A robot's elbow turns between two cheeks of the upper arm. A reducer carries it on one side; on the other it needs a hollow pivot, fixed to the cheek.

Measure inward from the cheek's outer pad. The cheek has a 66 mm H8 bore, 7 mm deep, and six M4 threads on a 78 mm circle. The pad is clear to 92 mm in diameter. The elbow carries a sealed ball bearing, 60 × 78 × 10 mm, pressed in by its outer ring, from 11 to 21 mm deep. The reducer already fixes the elbow sideways and sets its axis, which may miss the cheek's bore by up to 0.1 mm.

The radial load reaches about 2.7 kN in fast swings. A bundle of leads 28 mm across, with its plugs, must pass through a hole of at least 45 mm and flex there without chafing. 300 a year.

The reducer sets the elbow's axis, so this pivot must follow it and not fight it. Its pilot is 65.8 mm in the 66 mm bore, which lets it centre itself in the bearing before the screws are drawn up. After that, friction holds it: six M4 screws at 4 kN each and a coefficient of 0.15 give 3.6 kN against 2.7.

The journal is 59.98 mm, so the bearing's inner ring can slide. A gap of 0.6 mm to the shoulder keeps the sleeve from pushing the elbow sideways.

The bore is 52 mm, which leaves a 4 mm wall under the bearing. Bending there is under 2 MPa, so the passage decides the wall and not strength. A 3 mm chamfer at the outer mouth and 1 mm at the inner one spare the leads.

I turn it from hollow C45 bar, which saves boring out a solid one, and blacken it. The flange is 88 mm across and 4 mm thick.

CAD program (CadQuery, mm):

```python
"""Support sleeve of J3, the elbow's joint. z = 0 is the cheek's outer pad and z points outward, so depths into the cheek are negative."""

import cadquery as cq

END_PLAY = 0.3  # half of the gap behind the ring that floats
LEAD_IN = 0.5
SLIP = 0.02  # comes off a shaft under a pulley, or under an inner ring that slides or takes retaining compound
CLEAR = {3: 3.4, 4: 4.5, 5: 5.5, 6: 6.6, 8: 9, 10: 11, 12: 13.5}
BEARINGS = {"6812": (60, 78, 10)}
J3_SLEEVE = dict(bearing="6812", face=68, pilot_d=66, bore=52, flange_d=88, flange=4, circle=78, screw=4, screws=6)
SLEEVE_FLOAT = 0.2  # a sleeve centres itself in its bearing before it is screwed down
ARM_CHEEK = dict(pad=79)

sleeve = J3_SLEEVE
cheek = ARM_CHEEK

d, _, width = BEARINGS[sleeve["bearing"]]
d -= SLIP
shoulder, tip, c = sleeve["face"] - cheek["pad"] + 2 * END_PLAY, sleeve["face"] - cheek["pad"] - width, LEAD_IN
bore, pilot, rim = sleeve["bore"] / 2, (sleeve["pilot_d"] - SLEEVE_FLOAT) / 2, sleeve["flange_d"] / 2
flange = sleeve["flange"]

part = (
    cq.Workplane("XZ")
    .polyline([
        (bore, tip + 1), (bore + 1, tip), (d / 2 - c, tip), (d / 2, tip + c), (d / 2, shoulder),
        (pilot - c, shoulder), (pilot, shoulder + c), (pilot, 0), (rim, 0),
        (rim, flange - c), (rim - c, flange), (bore + 3, flange), (bore, flange - 3),
    ])
    .close()
    .revolve(360, (0, 0, 0), (0, 1, 0))
)

# Evenly spaced screws, half a step off the x axis
screw_holes = (
    cq.Workplane("XY")
    .polarArray(sleeve["circle"] / 2, 180 / sleeve["screws"], 360, sleeve["screws"])
    .circle(CLEAR[sleeve["screw"]] / 2)
    .extrude(flange)
)

result = part.cut(screw_holes)
```
